Body of a panel connector for a 4 mm solar plug, outdoors, 500 V DC.
- Datum: z outward along the axis from the wall's outer face.
- Wall 3 mm thick, hole 12.3 mm. An M12 x 1.5 nut, 5 mm thick, goes on from inside; a rubber washer, 18.4 x 1 mm, seals outside.
- The plug's face stops at z 12. Its mouth is 9.7 mm wide and 5 deep, then its bore 8.1 mm, 23 deep in all. Two slots, 4.4 wide, reach from radius 6.05 to 8.15 and open into latch windows 7.5 to 11.5 mm behind the face.
- O-ring 7 x 1.5 mm seals in the mouth.
- Sleeve contact, pushed in from inside: collar 6.6 mm ending at z 3, shank 5.2 mm, tip at z 31. Its split retainer opens to 6.2 mm at z 15.5 and must take the push of plugging in.
- Pin guide, a PA6 ring 6.62 mm across and 3.3 mm long with a 4.3 mm hole: pressed flush into the barrel's open end, 0.08 mm tight, it keeps fingers off the live sleeve.
- 80,000 a year.

Seal, latch and contact seat are all shapes that a mould gives at once, so the body is a single piece of PA6 V0.

The stem is threaded M12 and 13 mm long, which leaves 5 mm beyond the nut. The flange stops 0.8 mm from the wall and squeezes the 1 mm washer by a fifth. Flat wings, 9 mm thick and cored, hold the body while the nut is turned.

The barrel is 8 mm across and 22.5 mm long. Its O-ring groove is 7.3 mm at the bottom, so the 9.7 mm mouth leaves 1.2 mm for a 1.5 mm ring: 20 per cent squeeze.

The latch arms are 1.2 mm thick. Their barbs bend in 0.65 mm to pass the slots, over 7.7 mm of length: a strain of 1.5 x 1.2 x 0.65 / 7.7² = 2 per cent, which nylon stands.

Inside, the bore narrows to 5.5 mm between the collar's stop at z 3 and the retainer's shoulder at z 15.5. Two end cores meet at that shoulder, so neither is trapped.

The model, in build123d:

```python
"""PV female."""

from build123d import *

CUT = Mode.SUBTRACT
DRAFT = 0.5
STEM_D = 12
STEM_L = 13
FLANGE = (0.8, 3)
PV_W = 18.8
PV_T = 9
FEMALE_SHOULDER = 12
BARREL_D, BARREL_L, O_RING_Z = 8, 22.5, 13.6  # PV female of the 4 mm solar connector
COLLAR = (1, 3)
SLEEVE_CATCH = 15.5
RETAINER_D = 6.2
NECK_D = 5.5
BARREL_TIP = FEMALE_SHOULDER + BARREL_L
BARREL_BORE = 6.54


def outline(*points, mode=Mode.ADD):
    anticlockwise = sum(a[0] * b[1] - a[1] * b[0] for a, b in zip(points, points[1:] + points[:1])) > 0
    Polygon(*(points if anticlockwise else points[::-1]), align=None, mode=mode)


def rect(x0, x1, y0, y1, mode=Mode.ADD):
    outline((x0, y0), (x1, y0), (x1, y1), (x0, y1), mode=mode)


def both_ends(x0, x1, y0, y1, mode=Mode.ADD):
    for s in (1, -1):
        rect(s * x0, s * x1, y0, y1, mode)


def drafted(sketch, amount, taper=DRAFT, both=False, mode=Mode.ADD):
    """A sketch extruded so that it narrows away from its plane."""
    solids = []
    for face in sketch.sketch.faces():
        for way in [face.normal_at() * a for a in (amount, -amount)[:1 + both]]:
            solid = Solid.extrude(face, way)
            sides = [side for side in solid.faces() if abs(side.normal_at().dot(way)) < 1e-6]
            solids.append(solid.draft(sides, Plane(face.center(), z_dir=way), taper) if taper else solid)
    add(solids, mode=mode)
    if part := sketch.builder_parent:  # the sketch is used up
        part.pending_faces, part.pending_face_planes = [], []


def turned(points, mode=Mode.ADD):
    """An outline of (radius, z) revolved about z."""
    with BuildSketch(Plane.XZ) as section:
        outline(*points)
    revolve(section.sketch, Axis.Z, mode=mode)


def pv_body(length, pockets):
    """Threaded stem, flange, sleeve and cored wings."""
    r = STEM_D / 2
    turned([(0, -STEM_L), (r - 0.7, -STEM_L), (r, 0.7 - STEM_L), (r, FLANGE[0] - 0.05), (PV_W / 2, FLANGE[0] + 0.05), (PV_W / 2, FLANGE[1]),
            (r, FLANGE[1] + 0.5), (r, length - 0.05), (4.9, length), (0, length)])
    with BuildSketch(Plane.XZ) as wings:
        both_ends(0, PV_W / 2 - 0.2, FLANGE[1] - 1, length)
    drafted(wings, PV_T / 2, both=True, taper=2)
    for s in (1, -1):
        with BuildSketch(Plane.XZ.offset(s * r)) as cores:
            for z0, z1 in pockets:
                both_ends(5.3, 7.9, z0, z1)
        drafted(cores, s * (0.8 - r), taper=1, mode=CUT)


def contact_seat(catch):
    """A body's bore from behind: the collar's seat, a neck, and the retainer's shoulder."""
    return [(0, -STEM_L), (3.7, -STEM_L), (3.38, COLLAR[1]), (NECK_D / 2 + 0.12, COLLAR[1]), (NECK_D / 2, catch), (RETAINER_D / 2, catch)]


z, tip = FEMALE_SHOULDER, BARREL_TIP
with BuildPart() as body:
    pv_body(z, [(4.5, 10)])
    turned([(0, z), (4.6, z), (4.6, O_RING_Z - 1), (3.65, O_RING_Z - 0.95), (3.65, O_RING_Z + 0.95), (4.6, O_RING_Z + 1),
            (4.6, z + 4.4), (BARREL_D / 2, z + 4.5), (BARREL_D / 2, tip - 0.4), (BARREL_D / 2 - 0.2, tip), (0, tip)])
    with BuildSketch(Plane.XZ):  # barbed latch arms
        outline((6.8, z - 1), (8, z - 1), (8, z + 7.7), (8.8, z + 7.7), (7.95, z + 11), (7.25, z + 11), (6.8, z + 7))
        mirror(about=Plane.YZ)
    extrude(amount=1.5, both=True)
    turned(contact_seat(SLEEVE_CATCH) + [(BARREL_BORE / 2, tip), (0, tip)], CUT)

result = body.part
```
